At each end of a robot's belt lift, this part stops a runaway carriage. It stands on the flat front of a mast and reaches 38.5 mm forward to the back of a cover strip, which screws to the lower one 24 mm to each side of the middle. Between them runs a 15 mm belt, whose front face lies 28 mm ahead of the mast. At the top, the fork of the belt's idler reaches 3 mm down into the part's height; it is 47.6 mm wide, and its front lies 29 mm ahead of the mast. On one side a shoulder for the rail stands 1.5 mm proud of the mast's front, out to 26.5 mm from the middle. Two buffers with M4 studs stand on it, 33.5 mm ahead of the mast and 14 mm to each side of the middle. They take 2.5 J in 5 mm, along the lift. The mast offers M4 threads 35 mm to each side. The part must fit in 15 mm of height beyond the rails' ends. 240 a year.

Stopping 2.5 J in 5 mm means a peak of 2 × 2.5 / 0.005 = 1,000 N, well ahead of the mast, with a moving belt in the way. The part is therefore a bridge: two legs on the mast and a bar across in front of the belt, milled from one aluminium block.

The opening is 57 mm wide and 30 mm deep, 2 mm clear of the shoulder and of the belt's front, and 0.6 mm clear of the fork at its rounded corners. That leaves a bar 8.5 mm thick and 14 mm high. With 500 N at each buffer, 21 mm from the leg's screw, its weakest section beside the stud's hole sees some 70 MPa, which 6061-T6 bears easily.

Long M4 screws run through the legs into the mast, their heads sunk 4.5 mm so that the strip lies flat. Each carries up to 500 × 33.5 / 7 = 2.4 kN. The buffer threads go right through, so the same part serves at the bottom with buffers up and at the top with buffers down.

The part in FreeCAD (millimetres):

```python
"""Stop bridge. Spans the belt beyond each end of the rails, and carries two buffers.

The mast's flat front is SPINE_FRONT, at x = -12; forward is -x, and z = 0 is the part's mid-height.
MAST_FRONT is the front of the mast's covers, where the strip's face lies.
"""

import FreeCAD as App
import Part
from FreeCAD import Vector

LEFT, RIGHT = -1, 1
SIDES = (LEFT, RIGHT)
UP = Vector(0, 0, 1)
FRONT = Vector(-1, 0, 0)
CLEAR = {2.5: 2.9, 3: 3.4, 4: 4.5, 5: 5.5, 6: 6.6, 8: 9.0}
COUNTERBORE = {2.5: 5.2, 3: 6.5, 4: 7.8, 5: 9.5, 6: 11.0}
MAST_FRONT = -59
STRIP_FACE = MAST_FRONT
STRIP_THICK = 8.5
BROW_SCREW_Y = 24
SPINE_FRONT = -12
RAIL_Y = 34
DATUM_Y = RAIL_Y - 7.5
BLOCK_HEIGHT = 28
BRIDGE_HEIGHT = 14
BRIDGE_BOLT_Y = 35
LIFT_BUFFERS = [(-45.5, s * 14) for s in SIDES]  # each pair takes the 2.5 J of a run at full speed in 5; from first touch, the carriage's blocks on the rails have 7 or more before they meet the bridge
STRIP_BACK = STRIP_FACE + STRIP_THICK
BRIDGE_SINK = 4.5
CARRIAGE_BACK = SPINE_FRONT - BLOCK_HEIGHT


def level(points, z):
    return [(x, y, z) for x, y in points]


def mirrored(half):
    """An outline from its half at +y."""
    return half + [(x, -y) for x, y in half[::-1]]


def round_corners(shape, x, radius):
    """Fillets the upright edges at x."""
    edges = [e for e in shape.Edges if abs(e.CenterOfMass.x - x) < 1e-3 and abs(e.CenterOfMass.z) < 1e-3]
    return shape.makeFillet(radius, edges)


def drill(points, diameter, depth, way=UP):
    """Holes from points on a face that looks along way."""
    return [Part.makeCylinder(diameter / 2, depth, Vector(*p), way * -1) for p in points]


def counterbore(points, size, depth, sink, way=UP):
    return drill(points, CLEAR[size], depth, way) + drill(points, COUNTERBORE[size], sink, way)


half, inner = BRIDGE_BOLT_Y + 9, DATUM_Y + 2
corners = mirrored([(STRIP_BACK, half), (SPINE_FRONT, half), (SPINE_FRONT, inner), (CARRIAGE_BACK - 2, inner)])
points = [Vector(*p) for p in level(corners, -BRIDGE_HEIGHT / 2)]
part = Part.Face(Part.makePolygon(points + points[:1])).extrude(Vector(0, 0, BRIDGE_HEIGHT))
part = round_corners(part, STRIP_BACK, 2)
part = round_corners(part, CARRIAGE_BACK - 2, 7)

holes = counterbore([(STRIP_BACK, s * BRIDGE_BOLT_Y, 0) for s in SIDES], 4, SPINE_FRONT - STRIP_BACK, BRIDGE_SINK, FRONT)
holes += drill([(STRIP_BACK, s * BROW_SCREW_Y, 0) for s in SIDES], 4, SPINE_FRONT - STRIP_BACK, FRONT)
holes += drill(level(LIFT_BUFFERS, BRIDGE_HEIGHT / 2), 4, BRIDGE_HEIGHT)

result = part.cut(holes)
Part.show(result)
```
